Where the cables enter a patrol robot's folding neck, they slide through a 22 mm hole in an aluminium bar 10 mm thick, and this part keeps them off its edges. There are three leads, one of 7 mm and two of 5, which shift by up to 16 mm as the neck swings through 90°. At assembly a 12 mm plug must pass beside the thin leads already in place. Above the bar's top face, a moving link sweeps past at 3 mm. The hole's centre is 14 mm from the bar's end, where a fixed plate stands. It must last outdoors without grease. 60 are needed a year.

Leads that slide for years need a smooth, slippery mouth, so the hole gets a nylon liner. PA12 printed from powder suits 60 a year, and tumbling takes off its grain.

The tube is 21.8 mm outside, which leaves 0.2 for the glue in the 22 mm hole, and 10 mm long, flush with the bar's underside. A wall of 1.2 mm keeps the bore at 19.4. The plug and both thin leads, lying close together, need a circle of 17.2 mm, so it passes.

A flange, 25 mm across and 1.5 thick, sits on the bar and stops the liner from being drawn down. It uses half of the 3 mm under the link, and its edge stays 1.5 mm short of the plate at the bar's end.

The bore's upper mouth is rounded by 1.5 mm, the flange's full thickness, and the lower one by 0.75, nearly all that the thin wall allows. The outside has a small lead-in at its foot.

CAD program (CadQuery, mm):

```python
"""Loom guide. It lines the neck foot's hole, where the loom slides; its flange lies on z = 0."""

import cadquery as cq

LEAD_IN = 0.4
LOOM_GUIDE, LOOM_GUIDE_FLANGE = (19.4, 0.2), (25, 1.5)  # bore, play for its glue; diameter, thickness


def turned(*profile):
    """Revolves (diameter, z) corners about z."""
    return (
        cq.Workplane("XZ")
        .polyline([(d / 2, z) for d, z in profile])
        .close()
        .revolve(360, (0, 0, 0), (0, 1, 0))
    )


CABLE_HOLE = 22

(inside, play), (flange, thick) = LOOM_GUIDE, LOOM_GUIDE_FLANGE
outside, foot = CABLE_HOLE - play, -10
guide = turned((inside, foot), (outside - 2 * LEAD_IN, foot), (outside, foot + LEAD_IN), (outside, 0), (flange, 0), (flange, thick), (inside, thick))
for end, radius in (("<Z", thick / 2), (">Z", thick)):
    guide = guide.faces(end).edges(cq.selectors.RadiusNthSelector(0)).fillet(radius)

result = guide
```
